- Carries a robot's forearm from the turning output of its elbow joint, round a right angle.
- Datum: centre of the joint's output face; the joint's axis is z, and this part lies below.
- Output flange at z = 0: 97 mm across, with a pilot 73.96 mm across and 2 mm high, eight M4 screws on an 88 mm circle, the first 30° from the forearm's direction, and a 3 mm dowel at radius 43.5 mm, 142.5°. Round the flange a rubber seal 101.6 mm across stands on this part's face. A slip ring 15.5 mm wide reaches 9 mm into this part, and its wires go on to the forearm.
- Forearm tube: its axis lies 51.4 mm below the face and its end 66 mm from the joint's axis. It is 82 mm across, with a socket 74 mm wide and 17 mm deep, and six M3 set screws 8 mm from its end, evenly spaced, two of them at the height of its axis.
- Peak moment 70 N·m, in either direction.
- Visible, splashed and wiped daily.
- 600 a year.

This is a hollow bend between two different circles, 102 mm across at the joint and 82 mm at the tube. I loft it through seven circles round a quarter ellipse, so that it narrows without a step.

Its room is wider than both mouths and no steel core could be drawn out. It is therefore gravity die cast in A356 round a sand core, with a wall of about 3.2 mm, then machined at both ends and painted.

The joint end is a flange 14 mm thick, which takes M4 threads 9.5 mm deep. The screw circle lies midway between the 74 mm pilot bore and the rim, with 7 mm each way. The open bore leaves room for the slip ring and its wires.

At the forearm a spigot 73.9 mm across and 16 mm long enters the tube's socket with 0.1 mm of play for adhesive. Six shallow seats take the set screws. With its 66 mm bore the spigot itself bears 70,000 / 14,400 = 5 MPa. The weakest place is the step that joins it to the wall, whose middle lies 4.6 mm further out. The spigot pulls on it with 70,000 / (π × 35²) = 18.2 N/mm, which makes 18.2 × 4.6 = 84 N·mm per mm. In a step only 3 mm thick that is at most 6 × 84 / 3² = 56 MPa. A356 in T6 yields at about 185 MPa, so a single peak does no harm. But it endures only about 60 MPa in reversal, and the step's corners raise the 56 MPa past that: so thin a step can crack in time. It is therefore 5 mm thick, toward the room, with the 66 mm bore carried through. That leaves about 6 × 84 / 5² = 20 MPa, which even a corner that doubles it keeps below 60 MPa. The casting must be heat treated to T6.

At sharp corners in the room, at this step and under the flange, a casting can crack. The core's edges there are therefore rounded to 1.5 mm. On the inside of the bend the step meets the flange's underside; that corner has a radius of 4 mm, so that the rounding can run on round it.

The part in FreeCAD (millimetres):

```python
"""Elbow."""

import FreeCAD as App
import Part
from FreeCAD import Vector
from math import cos, pi, radians, sin

WRIST_OFFSET = 120.6  # J5 beside the plane through J1
BOND = 0.1  # play of a bonded spigot
PIN_PRESS = 0.03
LEAD_IN = 0.4
DOWEL_D, DOWEL_L, DOWEL_OUT = 3, 6, 2  # shut in between two blind holes
LUGS = 8
WALL = 3
SPIGOT_L, SPIGOT_WALL = 16, 4
SET_SCREWS, SET_SCREW_SEAT = 6, 1

# Large joint
NECK_R = 52 - 1  # of the link that the output carries
SCREW = 4  # thread of the output and lug screws
SCREW_PITCH = 0.7
SCREW_R = 44
SCREW_START = 30
PILOT_R = 37

# Shells
SHOULDER_BRANCH = 66
FOREARM_CROSS = 57
FOREARM_BRANCH = 49
FOREARM_BRANCH_R = 42 - 1
FOREARM_SCREWS_AT = 8
WRIST_BRANCH = FOREARM_BRANCH

ELBOW_REACH = 66  # J3 to the forearm tube
ELBOW_FLANGE = 14
ELBOW_STEP = 5  # joins the spigot to the wall, and is bent to and fro by the forearm's moment
CAST_FILLET = 1.5
CORE_CORNER = 4  # where the step meets the flange's underside; the core's rounding runs on round it
ELBOW_SIDE = SHOULDER_BRANCH + FOREARM_CROSS + WRIST_BRANCH - WRIST_OFFSET
ELBOW_RADII = (NECK_R, 51, 50, 48, 45, 42.5, FOREARM_BRANCH_R)  # at each 15 degrees of the bend

X, Y, Z = Vector(1, 0, 0), Vector(0, 1, 0), Vector(0, 0, 1)
ELBOW_PORT = App.Placement(Vector(ELBOW_REACH, 0, -ELBOW_SIDE), App.Rotation(Y, 90))
SPIGOT_R = FOREARM_BRANCH_R - SPIGOT_WALL - BOND / 2


def polar(radius, angle, z=0):
    a = radians(angle)
    return Vector(radius * cos(a), radius * sin(a), z)


def at_port(shape):
    return shape.transformed(ELBOW_PORT.toMatrix())


def drill(place, d, depth):
    """A hole down from a place on the flange's face."""
    return Part.makeCylinder(d / 2, depth, place, -Z)


def face_holes():
    """Threads and dowel hole of a face that carries an output flange."""
    holes = []
    for k in range(LUGS):
        place = polar(SCREW_R, SCREW_START + k * 360 / LUGS)
        holes.append(drill(place, SCREW - SCREW_PITCH, 3 * SCREW - 0.5))
        holes.append(drill(place, SCREW, 2 * SCREW + 1.5))
    dowel_place = polar(SCREW_R - 0.5, SCREW_START + 90 + 180 / LUGS)
    holes.append(drill(dowel_place, DOWEL_D - PIN_PRESS, DOWEL_L - DOWEL_OUT + 0.6))
    return holes


def pilot_bore(depth):
    """The bore that centres an output flange, down from its face."""
    return [Part.makeCylinder(PILOT_R, depth - LEAD_IN, Vector(0, 0, -depth)),
            Part.makeCone(PILOT_R, PILOT_R + LEAD_IN + 1, LEAD_IN + 1, Vector(0, 0, -LEAD_IN))]


def spigot_holes():
    holes = []
    for k in range(SET_SCREWS):
        angle = 30 + k * 360 / SET_SCREWS
        seat = polar(SPIGOT_R - SET_SCREW_SEAT, angle, FOREARM_SCREWS_AT)
        holes.append(at_port(Part.makeCylinder(3.1 / 2, SET_SCREW_SEAT + 1, seat, polar(1, angle))))
    return holes


def spigot_bore(step):
    return at_port(Part.makeCylinder(FOREARM_BRANCH_R - 2 * SPIGOT_WALL, SPIGOT_L + 8, Vector(0, 0, -step - 0.5)))


def spigot():
    stub = Part.makeCylinder(SPIGOT_R, SPIGOT_L)
    rim = [e for e in stub.Edges if e.CenterOfMass.z > SPIGOT_L - 0.01]
    return at_port(stub.makeChamfer(LEAD_IN, rim))


def bend(inset):
    """The elbow's body, lofted through circles round a quarter ellipse."""
    sections = []
    for k, radius in enumerate(ELBOW_RADII):
        angle = 90 * k / (len(ELBOW_RADII) - 1)
        a = angle * pi / 180
        section = Part.Wire([Part.makeCircle(radius - inset)])
        section.Placement = App.Placement(Vector(ELBOW_REACH * (1 - cos(a)), 0, -ELBOW_SIDE * sin(a)),
                                          App.Rotation(Y, -angle) * App.Rotation(X, 180))
        sections.append(section)
    return Part.makeLoft(sections, True, False, False, 8)


def elbow_room():
    # ends the room at the flange and at the step
    right, top = ELBOW_REACH - ELBOW_STEP, -ELBOW_FLANGE
    core = Part.makeBox(150, 120, 150, Vector(right - 150, -60, top - 150))
    corner = [e for e in core.Edges
              if abs(e.CenterOfMass.x - right) < 0.01 and abs(e.CenterOfMass.z - top) < 0.01]
    core = core.makeFillet(CORE_CORNER, corner)
    room = bend(WALL + 0.2).common(core)
    room = room.makeFillet(CAST_FILLET, [e for e in room.Edges if not isinstance(e.Curve, Part.Line)])
    return room.multiFuse(pilot_bore(ELBOW_FLANGE + 1) + [spigot_bore(ELBOW_STEP)])


elbow = bend(0).fuse(spigot())
elbow = elbow.cut(elbow_room())
for hole in face_holes() + spigot_holes():
    elbow = elbow.cut(hole)

result = elbow
Part.show(result)
```
